- Holds two rings of 25 mm square tube apart at one corner of a stool frame. The rings' facing sides are 950 mm apart.
- On the largest stool, the legs' outer faces lie 1,000 mm apart, and 950 mm must stay clear between them for a frame that slides through.
- Stool upright: up to 1,400 N may come down one leg. There are no braces, so the top can sway.
- That largest stool also lies on its side as a housing. Its upper legs are then level beams, with up to 1,450 N at mid-length; the rings that hold their ends are 975 mm apart between centre lines.
- Used indoors, by the public.
- Yearly need: 1,600.

The level position governs, not the upright one. As a simply supported beam the leg sees 1,450 x 975 / 4 / 1,060 mm³ = 333 MPa in 25 mm square tube with a 1.6 mm wall. S355 takes that without yielding. A deeper tube would cut into the 950 mm opening.

Upright, the leg has ample reserve. Even with its top free to sway, it buckles at π² x 210,000 x 13,248 / (2 x 950)² = 7,600 N.

It is 950 mm long and sawn square, so it butts between the rings and is welded all round. Legs can be sawn in bundles, which keeps the lengths within a stool equal and the rings parallel.

The welds seal both ends. A 4 mm vent at mid-length lets air out during welding and oven curing. It goes in the inner wall that is upright when the stool lies on its side, off the outer faces. There it sits at mid-depth of the level beam, where bending hardly stresses the steel. The other inner wall is the underside of an upper leg: a vent there would leave about 946 mm³, and 1,450 x 975 / 4 / 946 = 374 MPa is past the yield of S355. The legs must be turned accordingly in the welding fixture.

CAD program (CadQuery, mm):

```python
"""Leg."""

import cadquery as cq

WALL = 1.6
CORNER_R = 2  # furniture tube is sized with corners of up to 1.5 walls (EN 10305-5), not sharp
TUBE = 25
VENT_D = 4  # lets the air out of each closed tube in welding and in the oven
BASE_RAIL = 1000
LEG = BASE_RAIL - 2 * TUBE


def hollow(width, height, length):
    """A length of hollow section along x, about its middle."""
    bore = (
        cq.Workplane("XY")
        .box(length, width - 2 * WALL, height - 2 * WALL)
        .edges("|X")
        .fillet(CORNER_R - WALL)
    )
    return cq.Workplane("XY").box(length, width, height).edges("|X").fillet(CORNER_R).cut(bore)


length = LEG

vent = cq.Workplane("XZ", origin=(0, -TUBE / 2, 0)).circle(VENT_D / 2).extrude(-TUBE / 2)
tube = hollow(TUBE, TUBE, length).cut(vent)

result = tube
```
